The operator's keyboard, 380 x 140 x 22, lives in a drawer in the cabinet front and is used there, so expect 50 N of resting hands. Datum: middle of the opening, z up, y back from the rear of the drawer's front plate.

The opening is 640 x 93; some 600 mm of depth is free. Ball slides 35 high and 10 thick stand on each side, with their inner faces 590 apart, centred at z 0. They take M4 screws at y 66, 256 and 446, and pull out 315. The front plate and its handle are held by two M4 screws 96 apart at z -12. The keyboard lead leaves at the back through a grommet that needs a 20 mm hole in 1.5 mm sheet. Forty a year.

A folded steel tray needs no tooling: 1.5 mm DC01, which also suits the grommet, laser-cut, bent up on four sides and powder-coated.

It is 590 wide, to sit between the slides, and 460 deep, so the last slide screw at y 446 still has metal behind it. The floor lies at z -38, 8.5 mm above the opening's lower edge, and the walls are 60 high. The keyboard's top is then about 14 below the slide screws, and their nuts inside the tray stay out of its way.

The corners stay open by a few millimetres. The tray holds no liquid and the slides carry its sides, so welding would add work for nothing.

The front wall takes the handle screws, which clamp the front plate between tray and handle. The lead's hole is in the back wall, 30 above the floor.

The part in CadQuery (millimetres):

```python
"""Drawer tray."""

import cadquery as cq


def row(count, pitch, middle=0):
    return [middle + (k - (count - 1) / 2) * pitch for k in range(count)]


CLEAR = {3: 3.4, 4: 4.5, 5: 5.5, 6: 6.6, 8: 9}
PANEL_SET = 2
GROMMET = dict(hole=20)
HANDLE_PITCH = 96
DRAWER_FRONT_T = 2
DRAWER_W = 590
DRAWER_D = 460
DRAWER_H = 60
DRAWER_T = 1.5
DRAWER_FLOOR = -38
DRAWER_HANDLE_Z = -12
RUNNER_Y = 264
SLIDE_SCREWS = row(3, 190, -4)


def folded(width, length, height, t):
    """A sheet folded up at both sides, running along y; inside radius one thickness."""
    centered = (True, True, False)
    inside = (
        cq.Workplane("XY")
        .box(width - 2 * t, length, height, centered=centered)
        .edges("|Y and <Z")
        .fillet(t)
        .translate((0, 0, t))
    )
    return (
        cq.Workplane("XY")
        .box(width, length, height, centered=centered)
        .edges("|Y and <Z")
        .fillet(2 * t)
        .cut(inside)
    )


w, low, inset = DRAWER_W / 2, DRAWER_FLOOR, 2 * DRAWER_T

sides = folded(DRAWER_W, DRAWER_D - 2 * inset - 2, DRAWER_H, DRAWER_T)
ends = folded(DRAWER_D, DRAWER_W - 2 * inset - 2, DRAWER_H, DRAWER_T).rotate((0, 0, 0), (0, 0, 1), 90)
tray = sides.union(ends).translate((0, DRAWER_D / 2, low))

handle_holes = (
    cq.Workplane("XZ")
    .pushPoints([(x, DRAWER_HANDLE_Z) for x in row(2, HANDLE_PITCH)])
    .circle(CLEAR[4] / 2)
    .extrude(-DRAWER_T)
)
slide_holes = (
    cq.Workplane("YZ", origin=(-w, 0, 0))
    .pushPoints([(RUNNER_Y - PANEL_SET - DRAWER_FRONT_T + y, 0) for y in SLIDE_SCREWS])
    .circle(CLEAR[4] / 2)
    .extrude(DRAWER_W)
)
# keyboard lead
lead_hole = (
    cq.Workplane("XZ", origin=(0, DRAWER_D, low + 30))
    .circle(GROMMET["hole"] / 2)
    .extrude(DRAWER_T)
)

result = tray.cut(handle_holes).cut(slide_holes).cut(lead_hole)
```
